Inside the sealed, dry compartment of a wall-mounted motor drive, an 80 mm square fan, 25 mm deep and weighing 90 g, stirs the warm air, and it must be exchangeable from the front without taking out the sheet-metal deck round it. The part asked for carries the fan in the deck's window, 82 mm wide and 86 mm high, and keeps fingers out of its intake, as the impeller's blades turn only 4.4 mm behind the fan's front face. Measured from the fan's axis, the deck offers two M4 threads 50 mm above and below, and the fan has four 4.5 mm holes on a 71.5 mm square, a 77 mm bore and a 36 mm hub; transport brings shocks of 15 g, and 2,000 drives are built a year.

Holder and finger guard can be one flat plate, since the fan's intake faces the front. Two screws then free plate and fan together. At 15 g the fan pulls with only 0.09 x 147 = 13 N, so 1.5 mm sheet is ample. Galvanised steel needs no further coat in a dry compartment, and laser cutting makes the slots without a press tool.

The plate measures 86 x 112 mm. It laps the window by 2 mm at the sides, and by 13 mm above and below, where its two screws sit.

Four rings of slots, each 4 mm wide, keep even a fingertip off the blades. Eight arms carry the 2 mm rings between them: four of 4 mm toward the corners, and four of 2 mm. About 2,300 mm² stay open, 64% of the fan's own annulus. The solid disc in the middle is 32 mm across and lies in front of the 36 mm hub, where no air passes anyway.

The blades set the slots' width, as they turn 1.5 + 4.4 = 5.9 mm behind the plate's face. Three rings of 6 mm slots would leave 72% of the annulus open, but ISO 13857 asks for 10 mm between a 6 mm slot and the danger, and they would miss that by 4.1 mm. For a 4 mm slot 2 mm is enough.

CAD program (FreeCAD, mm):

```python
"""Stirrer plate."""

import FreeCAD as App
import Part
from FreeCAD import Vector


def grid(xs, zs):
    return [(x, z) for z in zs for x in xs]


def pair(offset, middle=0):
    return (middle - offset, middle + offset)


CLEAR = {3: 3.4, 4: 4.5, 5: 5.5, 6: 6.6, 8: 9, 10: 10.5}
SHEET = 1.5
STIRRING_FAN = (80, 25, 71.5)
FAN_RINGS = 4
FAN_RING_PITCH = 6
FAN_SLOT = 4  # ISO 13857: a wider slot needs 10 to the blades, which turn 5.9 behind the plate's face
FAN_STRUT = 4
STIRRER_PLATE = (86, 112)
STIRRER_PLATE_SCREWS = grid([0], pair(50))
STIRRER_SCREWS = grid(pair(STIRRING_FAN[2] / 2), pair(STIRRING_FAN[2] / 2))


def holes(points, diameter):
    return [Part.makeCylinder(diameter / 2, SHEET, Vector(x, z, 0)) for x, z in points]


def strut(length, width, turn):
    bar = Part.makeBox(length, width, SHEET, Vector(-length / 2, -width / 2, 0))
    return bar.rotated(Vector(0, 0, 0), Vector(0, 0, 1), turn)


def guard_slots(size):
    """Rings of slots over a fan, too narrow for a fingertip to reach its blades."""
    rings = []
    for ring in range(1, FAN_RINGS + 1):
        inner = size / 2 - ring * FAN_RING_PITCH
        rings.append(Part.makeCylinder(inner + FAN_SLOT, SHEET).cut(Part.makeCylinder(inner, SHEET)))
    slots = Part.makeCompound(rings)
    for turn in pair(45):
        slots = slots.cut(strut(size, FAN_STRUT, turn))
        slots = slots.cut(strut(size, FAN_STRUT / 2, turn + 45))
    return slots


# Guards the stirring fan and holds it in the deck's window, from which it is changed with two screws
guard = guard_slots(STIRRING_FAN[0])
width, height = STIRRER_PLATE
plate = Part.makeBox(width, height, SHEET, Vector(-width / 2, -height / 2, 0))
corners = [e for e in plate.Edges if e.BoundBox.ZLength > SHEET / 2]
plate = plate.makeFillet(8, corners)
plate = plate.cut(Part.makeCompound(guard.Solids + holes(STIRRER_SCREWS + STIRRER_PLATE_SCREWS, CLEAR[4])))

result = plate
Part.show(result)
```
